Design the dust container of a floor robot, open on top; a hinged lid with the filter closes it. It should hold 600 ml below z 54, show its contents and stand rinsing. In mm from the robot's centre, y forward, z above the floor:

- Bay: walls x ±100 as far back as y -116, then flaring to x ±105.6 at y -120.6; foam-faced front at y -68.5, with an opening for the hinge on each side, x 74.5 to 93.5, z 48 to 58. The foam is 3 thick, to be squeezed by a third. Ledges at z 12.5 reach in to x ±95.5. The belly is at z 10.
- Rear: a separate band, inner radius 161.1, screwed from below at (±67, -146).
- Dust inlet: x ±30, z 23 to 39. A film flap, glued on inside above it, keeps the dust in when the bin is out.
- Lid: seat z 53; hinge y -68.5, z 53, on 2 mm pins; its knuckles fill x 76 to 83.7 each side. Side beads click in at y -104 to -92, z 34 to 37.
- Latch at (0, -151): plate 40 x 15 at z 54, spring 9 across, 3 mm stroke.

It slides out rearward. 50,000 a year.

The bay decides the volume. With walls of 2 mm, which thin to 1.4 at the rim, the bin fills it from z 10.3 up to its rim at z 53, and widens behind the bay walls. The latch's recess costs space at the rear, so it holds about 550 ml, 50 short. For 600 ml the bay's front must move 7 mm forward, and the bin's front wall with its hinge must follow: 7 x 194 x 42 mm adds 57 ml. What stands before the bay must then be laid out anew.

It is moulded in clear ABS and polished, so the owner sees the dust. The mould parts at z 22, and the walls taper both ways from there. A front slide forms the inlet and the undersides of the hinge knuckles; side slides form the hinge bores and the windows for the lid's beads.

Stepped lower edges run on the bay's ledges. The front wall stands at y -70.5, which squeezes the foam from 3 to 2 mm.

Two upright ribs with rails guide the latch, and a seat at the bottom of the recess takes its spring. The hinge knuckles stand outside the front wall and hold the pins by a press fit. Lugs below take the band's screws.

CAD program (build123d, mm):

```python
"""Bin."""

import math
from functools import cache
from build123d import *

WALL = 2.5
INNER_WALL = 2.0
DRAFT, TALL_DRAFT = 1.0, 0.55
SMALL_CLEAR = 2.4
SIDES = (1, -1)  # right, left
BELLY = 10
SEAM = 22
HEIGHT = 75
FLOOR = BELLY + WALL
BODY_R, BELLY_R, RIM_Z = 163.5, 140, 19.5
GEAR_PIN = 2
PIN_PRESS_ABS = GEAR_PIN - 0.02
THROAT_HALF = 30
INLET = (-THROAT_HALF, THROAT_HALF, 23, 39)
BAY_HALF = 100
BIN_HALF = 99.1
BIN_FRONT = -70.5
BIN_R = 161
BIN_RIM = 53
LID_HINGE = (BIN_FRONT + 2, BIN_RIM)
KNUCKLE_D = 4.2
BIN_KNUCKLE = (84, 92)
CATCH_TIP = 34
BEAD_Y = (-104, -92)
BIN_GATE = (0, -104)
BAND_SCREWS, LUG_Z = [(s * 67, -146) for s in SIDES], SEAM - INNER_WALL
LATCH_Y = -151
LATCH_Z = 54
SEAT_Z = 21
LATCH_HALF = 20.2
RAIL_X = 18
RAIL_Y = LATCH_Y - 1
RAIL_W = 2.6


def polar(r, angle, about=(0, 0)):
    return about[0] + r * math.cos(math.radians(angle)), about[1] + r * math.sin(math.radians(angle))


def disc(d, *at):
    with BuildSketch() as s:
        with Locations(*(at or [(0, 0)])):
            Circle(d / 2)
    return s.sketch


def outline(points, r=0):
    with BuildSketch() as s:
        turn = sum(a[0] * b[1] - b[0] * a[1] for a, b in zip(points, [*points[1:], points[0]]))
        Polygon(*(points if turn > 0 else points[::-1]), align=None)
        if r:
            fillet(s.vertices(), r)
    return s.sketch


def rect(x0, x1, y0, y1, r=0):
    return outline([(x0, y0), (x1, y0), (x1, y1), (x0, y1)], r)


def grown(sketch, by, corners=Kind.INTERSECTION):
    with BuildSketch() as s:
        add(sketch)
        offset(amount=by, kind=corners)
    return s.sketch


def both(sketch, about=Plane.YZ):
    """A sketch of the right side, with its image on the left."""
    return sketch + sketch.mirror(about)


def prism(sketch, z0, z1, draft=0, plane=Plane.XY):
    """The sketch drawn from z0 to z1; it narrows by the draft on the way."""
    solids = []
    for face in sketch.faces():
        solid = Solid.extrude(Pos(0, 0, z0) * face, (0, 0, z1 - z0))
        if draft:
            sides = [f for f in solid.faces() if f.bounding_box().size.Z > abs(z1 - z0) / 2]
            solid = solid.draft(sides, Plane((0, 0, z0), z_dir=(0, 0, z1 - z0)), draft)
        solids.append(plane.location * solid)
    return solids[0] if len(solids) == 1 else Part(solids)


def pad(sketch, z0, z1, draft=0, plane=Plane.XY):
    add(prism(sketch, z0, z1, draft, plane))


def pocket(sketch, z0, z1, draft=0, plane=Plane.XY):
    add(prism(sketch, z0, z1, draft, plane), mode=Mode.SUBTRACT)


def turned(profile, at=(0, 0)):
    """A profile of (radius, z) points, or a sketch of one, revolved about an upright axis."""
    with BuildPart() as p:
        with BuildSketch(Plane.XZ):
            add(outline(profile) if isinstance(profile, list) else profile)
        revolve(axis=Axis.Z)
    return Pos(*at) * Rot(0, 0, -90) * p.part


def rounded(points, *corners):
    """An outline with single corners rounded: (index, radius)."""
    with BuildSketch() as s:
        add(outline(points))
        for k, r in corners:
            fillet(s.vertices().sort_by_distance((*points[k], 0))[0], r)
    return s.sketch


def latch_recess():
    return rounded([(-39, -175), (39, -175), (32, LATCH_Y + 8.2), (-32, LATCH_Y + 8.2)], (2, 5), (3, 5))


@cache
def bin_plan(inset=0, whole=False):
    """The bin's outline at its widest, or so far inside it; whole: with the latch recess and the screw flutes filled."""
    right = [(BIN_HALF, BIN_FRONT), (BIN_HALF, -116.6), (112, -127), (112, -180)]
    plan = grown(rounded(right + [(-x, y) for x, y in right[::-1]], (0, 6.5), (7, 6.5)), -inset or 1e-9) & disc(2 * (BIN_R - inset))
    return plan if whole else plan - grown(latch_recess(), inset or 1e-9) - disc(6.4 + 2 * inset, *BAND_SCREWS)


def bin_floor(inset=0):
    z = BELLY + 0.3 + inset
    rebates = prism(both(rect(BAY_HALF - 5.5 - inset, 120, -180, 0)), 0, FLOOR + inset)
    return turned([(0, z), (BELLY_R + 1 - inset / 5, z), (BODY_R + 2, RIM_Z + 1 + inset * 1.1), (BODY_R + 2, HEIGHT), (0, HEIGHT)]) - rebates


def latch_guides(front):
    """Two ribs beside the latch, each with a rail that runs in a notch of its plate."""
    return both(rect(LATCH_HALF, LATCH_HALF + 2.4, -157.3, front) + rect(RAIL_X, LATCH_HALF + 1, RAIL_Y - RAIL_W / 2, RAIL_Y + RAIL_W / 2))


def knuckles(span, way, bore):
    """A pair, on the bin (way -1) or on its lid (way 1)"""
    (y, z), r = LID_HINGE, KNUCKLE_D / 2
    side = disc(KNUCKLE_D, LID_HINGE) + outline([(BIN_FRONT - 1, z), (y, z), polar(r, way * 50, LID_HINGE), (BIN_FRONT - 1, z + way * 4.7)]) - disc(bore, LID_HINGE)
    ends = both(rect(*span, BIN_FRONT - 2, y + r + 1))
    drafted = prism(ends, z - 5, z + 5, TALL_DRAFT) if way < 0 else prism(ends, z, z + 5, TALL_DRAFT) + prism(ends, z, z - 5, TALL_DRAFT)
    return prism(side, -BIN_HALF, BIN_HALF, plane=Plane.YZ) & drafted


def bead_window(side):
    return prism(rect(BEAD_Y[0] - 1.5, BEAD_Y[1] + 0.5, CATCH_TIP + 0.3, CATCH_TIP + 3), side * (BIN_HALF - 3), side * 150, plane=Plane.YZ)


def bin_inlet():
    return prism(rect(*INLET, 2), -BIN_FRONT - 5, -BIN_FRONT + 3, plane=Plane.XZ)


@cache
def make_bin():
    recess = (latch_recess() & bin_plan(INNER_WALL, True)) - latch_guides(-130)
    with BuildPart() as p:
        add(prism(bin_plan(0, True), SEAM, BELLY, TALL_DRAFT) & bin_floor())
        pad(bin_plan() + latch_guides(LATCH_Y + 9), SEAM, BIN_RIM, TALL_DRAFT)
        pad(latch_guides(LATCH_Y + 8), SEAM, LATCH_Z + 5, TALL_DRAFT)
        add([(prism(bin_plan(INNER_WALL), SEAM, BELLY, TALL_DRAFT) + prism(bin_plan(INNER_WALL), SEAM, BIN_RIM, -TALL_DRAFT)) & bin_floor(INNER_WALL), prism(recess, SEAM, BELLY, TALL_DRAFT) & bin_floor(INNER_WALL)], mode=Mode.SUBTRACT)
        add(knuckles(BIN_KNUCKLE, -1, PIN_PRESS_ABS))
        # Seat of the latch spring, and the lugs of the band
        add(prism(disc(15, (0, LATCH_Y)), BELLY, SEAT_Z + INNER_WALL, DRAFT) & bin_floor(1))
        pocket(disc(11.4, (0, LATCH_Y)), BELLY, SEAT_Z, DRAFT)
        pocket(disc(6.2, (0, LATCH_Y)), SEAT_Z, SEAT_Z + INNER_WALL)
        pad(disc(5.8, *BAND_SCREWS), SEAM, RIM_Z)
        pocket(disc(4.8, *BAND_SCREWS), BELLY, LUG_Z)
        pocket(disc(SMALL_CLEAR, *BAND_SCREWS), RIM_Z, SEAM)
        pocket(disc(6, BIN_GATE) - disc(4, BIN_GATE), BELLY, BELLY + 0.55)  # ring round the gate
        add([bin_inlet(), *[bead_window(s) for s in SIDES]], mode=Mode.SUBTRACT)
    return p.part


result = make_bin()
```
